- Purpose: to hold the lead of a wheel encoder that may be added to a school robot later, so that it stays clear of the tyres.
- The lead is round and soft, 4.5 mm in diameter, and runs 19 mm above the lower deck. It is pushed in from above by hand.
- The part stands in a slot of 12.7 x 3.25 mm in that deck, which is 3 mm thick (±8%). No tools or loose fasteners.
- The upper deck's underside is 38 mm above the lower deck, and fingers need room below it.
- Sideways tugs of about 5 N; dry rooms.
- 6,000 a year.

The lead needs a seat that it can be pressed into and won't fall out of. A keyhole does that: a 4.6 mm seat at 19 mm height, under a 3.6 mm mouth that the soft jacket squeezes through.

The plate is 20.5 mm wide and 25 mm high, which leaves 13 mm below the upper deck for fingers. Its top corners are rounded by 4 mm, since hands work around them.

I cut it by laser from 3 mm ABS, which suits the slot and needs no tool. A two-pronged tab snaps into the deck. Its barbs catch by 0.35 mm and ride on fingers 1.5 mm wide at the root, freed by 0.4 mm slits that start 4.5 mm behind the shoulder. The solid rest of each prong takes the tugs.

CAD program (CadQuery, mm):

```python
"""Encoder mount."""

import math
import cadquery as cq

SHEET = 3  # grained ABS, for every flat piece
GAP = 38  # between the decks
SLOT_L = 12.7
TAB_W = SLOT_L - 0.2
PRONG_GAP = 5.4  # ends in a half circle behind the shoulder
PRONG_TIP = 2.7  # beyond the deck
FINGER = (1.5, 1.2)  # the part of a prong that bends: at its root, at its head
SLIT, SLIT_DEPTH = 0.4, 4.5  # frees each finger behind the shoulder, as a shorter one would yield
TAB_BARB = 0.45  # beyond the tab's side
BARB = 0.6  # prong()'s default; this tab uses TAB_BARB instead
BARB_LAND = 0.4
BARB_PLAY = 0.25  # every snap spans one sheet
LEAD_IN = 30  # degrees
ENCODER_W = 20.5
ENCODER_H, HALL_SEAT, HALL_MOUTH = 25, 4.6, 3.6


def prong(inner, outer, reach=SHEET, barb=BARB):
    """One barbed prong that hangs from a shoulder at y = 0 through a thickness of reach."""
    catch = -reach - BARB_PLAY
    tip = -reach - PRONG_TIP
    nose = outer + barb - (catch - BARB_LAND - tip) * math.tan(math.radians(LEAD_IN))
    return (
        cq.Workplane("XY")
        .polyline([
            (inner, 0), (inner, tip), (nose, tip), (outer + barb, catch - BARB_LAND),
            (outer + barb, catch), (outer, catch), (outer, 0),
        ])
        .close()
        .extrude(SHEET)
    )


def slit(*points):
    """A round-ended cut along these points."""
    return cq.Workplane("XY").polyline(points).offset2D(SLIT / 2).extrude(SHEET)


def with_snaps(body, shoulders):
    """An upright with a two-pronged snap tab at each shoulder. Each prong's head rides on a long finger;
    the rest of the prong is a stiff post in the deck's slot, which takes knocks across the sheet and stops the finger."""
    side, end, head = TAB_W / 2, SLIT_DEPTH - SLIT / 2, SLIT / 2 - SHEET
    tab = prong(PRONG_GAP / 2, side, barb=TAB_BARB).mirror("YZ", union=True)
    relief = (
        cq.Workplane("XY")
        .center(side + SLIT / 2, (SLIT_DEPTH - SLIT) / 2)
        .slot2D(SLIT_DEPTH + SLIT, SLIT, 90)
        .extrude(SHEET)
    )
    cuts = (
        slit((side - FINGER[0] - SLIT / 2, end), (side - FINGER[1] - SLIT / 2, head), (PRONG_GAP / 4, head))
        .union(relief)
        .mirror("YZ", union=True)
        .union(cq.Workplane("XY").circle(PRONG_GAP / 2).extrude(SHEET))
    )
    for x, y in shoulders:
        body = body.union(tab.translate((x, y, 0))).cut(cuts.translate((x, y, 0)))
    return body


ONE_DECK = [(0, 0)]

# keyhole for the lead of an add-on encoder; this kit has none
seat = cq.Workplane("XY").center(0, GAP / 2).circle(HALL_SEAT / 2).extrude(SHEET)
mouth = cq.Workplane("XY").box(HALL_MOUTH, ENCODER_H, SHEET, centered=(True, False, False)).translate((0, GAP / 2, 0))

body = (
    cq.Workplane("XY")
    .box(ENCODER_W, ENCODER_H, SHEET, centered=(True, False, False))
    .edges("|Z and >Y").fillet(4)
    .edges("|Z and <Y").fillet(1.5)
    .cut(seat)
    .cut(mouth)
)
mount = with_snaps(body, ONE_DECK)

result = mount
```
